On a pool robot, this piece closes the right flank behind the driven wheel and carries that wheel. Positions are x to the rear of the wheel axis and z above the floor; y is measured from the robot's middle, in mm.
- Chassis: four bosses, 7.4 across, end at y 111, at x/z 14/26, 66/25, 14/122 and 60/124. They take 3.5 screws, 13 long, driven from outside.
- Wheel: turns on a keyed bush of bore 26, y 148 to 179.4, at x 0, z 82.5. A steel axle 20 across comes from the chassis and ends at y 167. A disc on the stub's end, at y 179.4, keeps the wheel on; it has one 3.5 screw, 13 long, in its middle and two pegs, 2.9 across, at x ±6.2.
- Setting down hard puts 350 N on the wheel at y 170.
- Brush bush, 16 outside: x −45, z 44, from y 140.5 to 148. A key 2 wide on its rear side reaches 8.7 from its middle.
- Gear bush, 30 outside, 8 long: x 41.4, z 64.9, ending at y 148, where its rear side has a notch 3 wide and 2 deep to key it.
- Idler race, bore 8, length 12: x −21.2, z 41.1, from y 148. A 3.5 screw, 13 long, clamps it from outside under a washer 1 thick.
- The tyre, radius 82.5, starts at y 150. Pump suction must not draw freely through the wheel arch.
- Front shell: 3 thick, arches over the wheel from z 64 in front to x 85 at the rear; at y 148 its inside peaks at z 167.8.
- Skirt: 3 thick, stands behind the tyre; at x 87 its inside runs from y 158 near the floor to y 149 at z 96.
- 20,000 a year, outdoors and in chlorinated water.

Three bearings and a wheel must line up, so they all belong to one moulding of white ASA: a plate 3 mm thick, y 145 to 148, which leaves 2 mm to the tyre. Behind the wheel it shuts the arch: its edge keeps 0.3 mm inside the front shell, up to z 167.5, follows a radius of 78 mm below the shell in front, and is cut level 12 mm above the floor. At the rear it ends at x 84.7, but from z 15.3 to 96 it runs on to x 88.5, and there a lip, x 86 to 88.5, reaches out to 0.4 mm from the skirt.

The load makes 350 N × 22 mm = 7.7 N m at the plate. The wheel stub is therefore hollow and closes round the steel axle, which carries the moment into the chassis. Lugs at the stub's foot key the wheel's bush.

Four hollow posts reach in to the chassis bosses. Each has a 3 mm floor for the screw head and a short collar that centres on the boss, so the frame finds its place before any screw is tight. The bush seats are slightly under the bushes' size for a press fit, and a small stub centres the idler's race.

The model, in build123d:

```python
"""Right side frame."""

import math
from bisect import bisect
from functools import cache
from itertools import accumulate
from build123d import *

CUT = Mode.SUBTRACT
KEEP = Mode.INTERSECT
SKIN, WALL, SEAM = 3, 2.5, 0.3
DRAFT, FIT_DRAFT = 0.7, 0.6  # on walls; on journals and their seats
PONTOON = [(6, 0, 162, 290, 4, 2.7, 85), (14, 0, 161.7, 289.5, 4, 2.7, 85), (19, 0, 161.5, 289, 4, 2.7, 85),
           (22, 0, 157, 284, 4, 2.7, 85), (30, 0, 155.5, 283, 4, 2.7, 85), (45, 0, 155, 280, 4, 2.7, 85),
           (66, 0, 154, 267, 4, 2.7, 85), (91, 0, 152.5, 241, 4, 2.7, 85), (111, 0, 151, 208, 4, 2.7, 85),
           (129, 0, 149, 166, 4, 2.7, 85), (141, 0, 144, 136, 4, 2.7, 85), (147, 0, 128, 118, 4, 2.7, 85), (148, 0, 100, 106, 4, 2.7, 85)]
DECK = [(-78, 50), (-77, 75), (-75, 96), (-69, 114), (-58, 129), (-43, 141), (-26, 147), (-5, 148), (20, 148), (45, 148), (70, 148), (95, 148)]
ARCH = [(-79.5, 50), (-78.5, 75), (-77, 100), (-74, 124), (-64, 147), (-47, 162), (-24, 169), (2, 172), (28, 168), (51, 158), (73, 145), (96, 134)]
ARCH_FROM = 107
ARCH_TO = 144
SHELL_END = 85
NOSE_FOOT = 64
WHEEL_R = 82.5
TYRE_IN = 150
AXLE = (0, WHEEL_R)
HUB_END = 29
STUB_D, STUB_END, BUSH_D, DISC_PEG, FRAME_R = 25.6, TYRE_IN + HUB_END + 0.4, 31, 6.2, 78
BUSH_LUG_R = BUSH_D / 2 + 1
BRUSH = (-45, 44)
BRUSH_BUSH_D = 16
MODULE = 1.5
SMALL_T = 15
HUB_T = 45
BRUSH_IDLER_T = 17
CLUSTER_ANGLE = -23
GEAR_STUB_D = 8
RACE_L = 12
CLUSTER_BUSH_D, CLUSTER_BUSH_BORE, CLUSTER_BUSH_L, BUSH_NOTCH = 30, 26.4, 8, (3, 2)
FLOOR_Z = 12
FLOOR_TOP = 15
FRAME_IN = 145
FRAME_OUT = 148
FRAME_POSTS, FRAME_SEAT = [(14, 26), (66, 25), (14, 122), (60, 124)], 111
SKIRT_LIP = (86, 88.5)
PILOT, CLEAR, BOSS = 2.8, 3.9, 7.4
Y = Vector(0, 1, 0)
SIDES = (-1, 1)


def polar(r, angle):
    return r * math.cos(math.radians(angle)), r * math.sin(math.radians(angle))


def slope(angle):
    return math.tan(math.radians(angle))


def blend(rows, t):
    """The row at t (0 to len - 1) on the cubic B-spline that the rows control; it passes through the first and the last."""
    beyond = lambda a, b: tuple(2 * p - q for p, q in zip(a, b))
    rows = [beyond(rows[0], rows[1]), *rows, beyond(rows[-1], rows[-2])]
    k = max(min(int(t), len(rows) - 4), 0)
    u = t - k
    weights = ((1 - u) ** 3, 3 * u ** 3 - 6 * u * u + 4, -3 * u ** 3 + 3 * u * u + 3 * u + 1, u ** 3)
    return [sum(w * v for w, v in zip(weights, column)) / 6 for column in zip(*rows[k:k + 4])]


def plan_ring(z, front, half, rear, n_front, n_rear, mid, steps=26):
    """Evenly spaced points round a plan outline of two superellipses, from the rear."""
    fine = []
    for k in range(241):
        c, s = polar(1, k * 0.75)
        n, reach = (n_rear, rear - mid) if c > 0 else (n_front, mid - front)
        size = (abs(c) ** n + abs(s) ** n) ** (-1 / n)
        fine.append(Vector(mid + reach * c * size, half * s * size, z))
    run = [0, *accumulate((b - a).length for a, b in zip(fine, fine[1:]))]
    spots = [(bisect(run, s := run[-1] * k / steps) - 1, s) for k in range(1, steps)]
    side = [fine[i] + (fine[i + 1] - fine[i]) * ((s - run[i]) / (run[i + 1] - run[i])) for i, s in spots]
    return [fine[0], *side, fine[-1], *(Vector(p.X, -p.Y, p.Z) for p in reversed(side))]


@cache
def skin_points(rows):
    """Rings of (point, outward normal) on the skin through the rows."""
    rings = []
    for k in range(2 * len(rows) - 1):
        below, ring, above = (plan_ring(*blend(rows, k / 2 + step)) for step in (-0.05, 0, 0.05))
        rings.append([(p, (ring[(i + 1) % len(ring)] - ring[i - 1]).cross(above[i] - below[i]).normalized()) for i, p in enumerate(ring)])
    return rings


@cache
def skin(rows, depth):
    """The solid that lies depth under the skin through the rows."""
    rings = [[p - normal * depth for p, normal in ring] for ring in skin_points(rows)]
    for end, z in ((0, rows[0][0] - depth / 2), (-1, rows[-1][0] - depth)):
        rings[end] = [Vector(p.X, p.Y, z) for p in rings[end]]
    return Solid.make_loft([Wire([Edge.make_spline(ring, periodic=True, parameters=list(range(len(ring) + 1)))]) for ring in rings])


def pontoon(depth=0.0):
    return skin(tuple(PONTOON), depth)


def shell_profile(y, depth):
    """Points of the front shell's side profile at y, depth under its face."""
    def point(t, across):
        u = min(max((abs(across) - ARCH_FROM) / (ARCH_TO - ARCH_FROM), 0), 1) ** 1.5
        rise = u * u * (3 - 2 * u)
        (x, z), (ax, az) = blend(DECK, t), blend(ARCH, t)
        return Vector(x + (ax - x) * rise, across, z + (az - z) * rise)
    normal = lambda t: (point(t + 0.05, y) - point(t - 0.05, y)).cross(point(t, y + 0.5) - point(t, y - 0.5)).normalized()
    return [point(k / 2, y) - normal(k / 2) * depth for k in range(2 * len(DECK) - 1)]


def outline(points):
    """A face through plane points. (u, v, r) is a rounded corner, and a list among them a smooth curve through its points."""
    spot = lambda p, end: Vector(*(p[end] if isinstance(p, list) else p)[:2])
    runs = []
    for before, p, after in zip(points[-1:] + points[:-1], points, points[1:] + points[:1]):
        if isinstance(p, list):
            runs.append((spot(p, 0), spot(p, -1), Edge.make_spline([Vector(*q) for q in p])))
        elif len(p) > 2 and p[2]:
            corner = spot(p, 0)
            a, b = (spot(before, -1) - corner).normalized(), (spot(after, 0) - corner).normalized()
            half = math.acos(a.dot(b)) / 2
            start, end = (corner + way * (p[2] / math.tan(half)) for way in (a, b))
            runs.append((start, end, Edge.make_three_point_arc(start, corner + (a + b).normalized() * (p[2] / math.sin(half) - p[2]), end)))
        else:
            runs.append((spot(p, 0), spot(p, 0), None))
    edges = []
    for (_, end, curve), (start, _, _) in zip(runs, runs[1:] + runs[:1]):
        edges += [curve] if curve else []
        edges += [Edge.make_line(end, start)] if (end - start).length > 1e-6 else []
    face = Face(Wire(edges))
    return face if face.normal_at().Z > 0 else -face


def rect(u0, u1, v0, v1, r=0):
    return outline([(u0, v0, r), (u1, v0, r), (u1, v1, r), (u0, v1, r)])


def tapered(face, z0, z1, angle=DRAFT):
    """The face drawn from z0 to z1, narrowing by the draft angle."""
    solid = Solid.extrude_taper(face if face.normal_at().Z > 0 else -face, (0, 0, abs(z1 - z0)), angle)
    return Pos(0, 0, z0) * (solid if (solid.center().Z > 0) == (z1 > z0) else solid.mirror(Plane.XY))


def tapered_y(face, y0, y1, angle=DRAFT):
    return Plane.XZ * tapered(face, -y0, -y1, angle)


def cone(at, way, d, length, angle=DRAFT):
    """A boss or core of diameter d at its start, narrowing by the draft angle."""
    return Solid.make_cone(d / 2, d / 2 - length * slope(angle), length, Plane(at, z_dir=way))


def rod(at, way, d, length):
    return Solid.make_cylinder(d / 2, length, Plane(at, z_dir=way))


def journal(at, way, d, length):
    """A journal or its seat, with the least draft."""
    return cone(at, way, d, length, FIT_DRAFT)


def side_at(place, y):
    return Vector(place[0], y, place[1])


def block(x0, x1, y0, y1, z0, z1):
    return Solid.make_box(x1 - x0, abs(y1 - y0), z1 - z0, Plane((x0, min(y0, y1), z0)))


def centres(a, b):
    return MODULE * (a + b) / 2


def meeting(p, to_p, q, to_q):
    """The point at these distances from p and q, on the left of the way from p to q."""
    span = math.dist(p, q)
    turn = math.degrees(math.atan2(q[1] - p[1], q[0] - p[0]) + math.acos((to_p ** 2 + span ** 2 - to_q ** 2) / (2 * to_p * span)))
    return tuple(a + b for a, b in zip(p, polar(to_p, turn)))


CLUSTER = tuple(a + b for a, b in zip(AXLE, polar(centres(HUB_T, SMALL_T), CLUSTER_ANGLE)))
BRUSH_IDLER = meeting(AXLE, centres(HUB_T, BRUSH_IDLER_T), BRUSH, centres(BRUSH_IDLER_T, SMALL_T))


def race_stub(place, seat):
    """Centres an idler's race, which the screw clamps on its seat."""
    return journal(side_at(place, seat), Y, GEAR_STUB_D - 0.06, RACE_L - 0.2)


def bush_lug(r0, r1, y0, y1):
    """Keys a bush of the cluster gear by a notch."""
    (x, z), half = CLUSTER, BUSH_NOTCH[0] / 2 - 0.1
    return block(x + r0, x + r1, y0, y1, z - half, z + half)


def frame_post(place, wall=0.0):
    """A side frame's post, which takes its screw from outside; with wall, its outside."""
    if wall:
        return cone(side_at(place, FRAME_SEAT - 2), Y, 8 + 2 * wall, FRAME_IN - FRAME_SEAT + 3, -DRAFT)
    return cone(side_at(place, FRAME_SEAT + 3), Y, 8, FRAME_OUT - FRAME_SEAT, -DRAFT)


def stub_room(wall=0.0):
    """The hollow of the wheel's stub, which the steel axle fills; with wall, the stub."""
    start, end = (FRAME_OUT, STUB_END) if wall else (FRAME_IN, STUB_END - WALL)
    return cone(side_at(AXLE, start), Y, STUB_D - 2 * (WALL - wall), end - start, FIT_DRAFT)


@cache
def make_right_side_frame():
    arch = [(p.X, p.Z) for p in shell_profile(FRAME_OUT, SKIN + SEAM)[1:]]
    with BuildPart() as frame:
        with BuildSketch(Plane.XZ.offset(-FRAME_OUT)):
            add(outline([arch, (arch[-1][0], FLOOR_Z), (0, FLOOR_Z), (0, arch[0][1])]))
            with Locations(AXLE):
                Circle(FRAME_R)
            add(outline([arch, (arch[-1][0], 200), (-100, 200), (-100, arch[0][1])]) & rect(-120, 120, NOSE_FOOT - SEAM, 220), mode=CUT)
            add(rect(-100, SHELL_END - SEAM, FLOOR_Z, 200), mode=KEEP)
        extrude(amount=FRAME_OUT - FRAME_IN)
        # wheel stub with the lugs that key its bush, posts, bearing seats and the brush idler's stub
        add([stub_room(WALL), *[frame_post(p, 2) for p in FRAME_POSTS],
             block(-1.9, 1.9, FRAME_OUT, FRAME_OUT + 2.8, WHEEL_R - BUSH_LUG_R, WHEEL_R + BUSH_LUG_R)])
        add([cone(side_at(BRUSH, FRAME_IN), -Y, BRUSH_BUSH_D + 5, 4.5), race_stub(BRUSH_IDLER, FRAME_OUT),
             cone(side_at(CLUSTER, FRAME_IN), -Y, CLUSTER_BUSH_D + 5, CLUSTER_BUSH_L - SKIN)])
        lip = tapered_y(rect(*SKIRT_LIP, FLOOR_TOP + SEAM, 96), FRAME_OUT, 160) & pontoon(SKIN + 0.4)  # shuts the gap to the skirt
        add([block(SHELL_END - 1, SKIRT_LIP[1], FRAME_IN, FRAME_OUT, FLOOR_TOP + SEAM, 96), lip])
        add([stub_room(), *[frame_post(p) for p in FRAME_POSTS],
             block(BRUSH[0], BRUSH[0] + BRUSH_BUSH_D / 2 + 0.85, FRAME_IN - 5, FRAME_OUT, BRUSH[1] - 1.15, BRUSH[1] + 1.15)], mode=CUT)
        add(cone(side_at(AXLE, STUB_END - 1), -Y, BOSS + 0.3, 11))
        add([rod(side_at(AXLE, STUB_END), -Y, PILOT, 13), *[rod((s * DISC_PEG, STUB_END, WHEEL_R), -Y, 3.2, 3) for s in SIDES],
             rod(side_at(BRUSH_IDLER, FRAME_IN), Y, PILOT, 20),
             journal(side_at(BRUSH, FRAME_IN - 4.5), Y, BRUSH_BUSH_D - 0.06, 8),
             journal(side_at(CLUSTER, FRAME_OUT - CLUSTER_BUSH_L), Y, CLUSTER_BUSH_D - 0.06, CLUSTER_BUSH_L)], mode=CUT)
        add(bush_lug(CLUSTER_BUSH_BORE / 2 + 0.3, CLUSTER_BUSH_D / 2 + 1, FRAME_OUT - BUSH_NOTCH[1] + 0.2, FRAME_OUT))
        add([rod(side_at(p, FRAME_SEAT), Y, CLEAR, 4) for p in FRAME_POSTS] + [cone(side_at(p, FRAME_SEAT), -Y, BOSS + 0.2, 3, -5)
                for p in FRAME_POSTS], mode=CUT)
    return frame.part


result = make_right_side_frame()
```
